- Lower of the two plates that form a camera drone's body. It clamps four arm roots against the upper plate and carries the electronics.
- Datum: flight controller's centre; x left, y rearward, mm.
- Arm lines run inward from (±229, -173) at 36.5° to x, and from (±215, 172) at 39°. Distances along them: M4 at 211; M3 at 185, 8 to each side; 3 mm dowels at 194 and 178, standing out 3.5, which set the arm's direction; M3 foot screws at 202 and 186.
- M3 screws: (±20, -132), (±37, 155), (±63, -9), (±63, -1), (-34, 111), (-34, 131), and a 30.5 square at the datum.
- M2 screws: a 25.5 square round (0, -94), under a video unit that needs cooling air. So do regulators beside (0, 112).
- A live power board covers x ±33, y -51 to 60; keep the floor closed there.
- Each arm pulls outward with up to 700 N.
- 60 a year, at low cost.

The plate works mostly in its own plane, so cheap phenolic laminate will do, and it insulates. I choose 4 mm. If the two dowels took an arm's whole pull, they would press on the laminate with 700 / (2 × 3 × 3.5) = 33 MPa, and the screws' friction relieves them.

The dowel holes decide where the arms point, so they are reamed to 3.03 mm in a jig after routing. All screw holes have ordinary clearance: 4.5, 3.4 and 2.4 mm.

The outline follows the loads: a tab under each arm root, a waist between the tabs, and a narrow nose and tail. Its corners are rounded.

Two windows let air in, 14 x 34 mm under the video unit and 28 x 72 mm between the regulators. Both stay clear of the power board, so nothing conductive can reach it straight through them.

CAD program (CadQuery, mm):

```python
"""Bottom plate."""

import cadquery as cq

SIDES = (1, -1)
CLEAR = {2: 2.4, 3: 3.4, 4: 4.5}  # ISO 273 medium clearance holes
REAM_OVER = 0.03  # a dowel pin slips or turns in a hole reamed that much over
PLATE_T = 4
TAIL_HALF = 42
NOSE_POSTS = [(s * 20, -132) for s in SIDES]
TAIL_POSTS = [(s * 37, 155) for s in SIDES]
FRONT_MOTOR, FRONT_SWEEP = (229, -173), 36.5
REAR_MOTOR, REAR_SWEEP = (215, 172), 39
ROOT_SCREWS = [(-211, 0, 4)] + [(-185, s * 8, 3) for s in SIDES]  # x, y, thread
ROOT_PINS = (-194, -178)
ROOT_PIN = (3, 10)
FOOT_SCREWS = (-202, -186)
STACK = [(x * 15.25, y * 15.25) for x in SIDES for y in SIDES]  # 30.5 mm flight controller pattern
VIDEO_AT = (0, -94)
VIDEO_SCREWS = [(x * 12.75, y * 12.75) for x in SIDES for y in SIDES]  # 25.5 mm pattern
POST_AT, POST_SCREWS = (63, -5), (-4, 4)
GPS_BOLTS = [(-34, 111), (-34, 131)]


def rounded(corners):
    """A sketch through corners (x, y, radius)."""
    points = [c[:2] for c in corners]
    face = cq.Sketch().polygon(points + points[:1])
    for x, y, radius in corners:
        face = face.reset().vertices(cq.selectors.NearestToPointSelector((x, y, 0))).fillet(radius)
    return face.reset()


def about_y(half):
    """Corners of one side, and their mirror image across the y axis."""
    return half + [(-c[0], *c[1:]) for c in reversed(half)]


ARMS = [
    cq.Location((s * x, y, 0), (0, 0, 1), 90 - s * (90 - sweep))
    for (x, y), sweep in ((FRONT_MOTOR, -FRONT_SWEEP), (REAR_MOTOR, REAR_SWEEP))
    for s in SIDES
]


def at(place, x=0, y=0):
    """A point given in that place's own coordinates."""
    return tuple(round(v, 3) for v in (place * cq.Location((x, y, 0))).toTuple()[0][:2])


def tab(arm, x, y, radius):
    """A plate's corner, given along and across one of the +x arms."""
    return (*at(ARMS[arm], x, y), radius)


def root_holes():
    return [(*at(arm, x, y), CLEAR[d]) for arm in ARMS for x, y, d in ROOT_SCREWS]


def drilled(plate, holes):
    """A plate with (x, y, diameter) holes through it."""
    for diameter in sorted({d for _, _, d in holes}):
        points = [(x, y) for x, y, d in holes if d == diameter]
        plate = plate.faces(">Z").workplane(origin=(0, 0, 0)).pushPoints(points).hole(diameter)
    return plate


half = [(26, -138, 5), (26, -82, 20), tab(0, -201, -14, 22), tab(0, -174, -14, 4), tab(0, -174, 14, 4), (70, -32, 20), (70, 28, 20),
        tab(2, -174, -14, 4), tab(2, -174, 14, 4), (TAIL_HALF, 56, 10), (TAIL_HALF, 162, 5)]
screws = NOSE_POSTS + TAIL_POSTS + STACK + GPS_BOLTS + [(s * POST_AT[0], POST_AT[1] + y) for s in SIDES for y in POST_SCREWS]
holes = root_holes() + [(x, y, CLEAR[3]) for x, y in screws] + [(VIDEO_AT[0] + x, VIDEO_AT[1] + y, CLEAR[2]) for x, y in VIDEO_SCREWS]
holes += [(*at(arm, x), d) for arm in ARMS for places, d in ((ROOT_PINS, ROOT_PIN[0] + REAM_OVER), (FOOT_SCREWS, CLEAR[3])) for x in places]

plate = cq.Workplane("XY").placeSketch(rounded(about_y(half))).extrude(PLATE_T)
plate = drilled(plate, holes)
for y, width, length in ((VIDEO_AT[1], 14, 34), (112, 28, 72)):  # cooling windows, clear of the live board
    window = cq.Workplane("XY").center(0, y).rect(width, length).extrude(PLATE_T).edges("|Z").fillet(6)
    plate = plate.cut(window)

result = plate
```
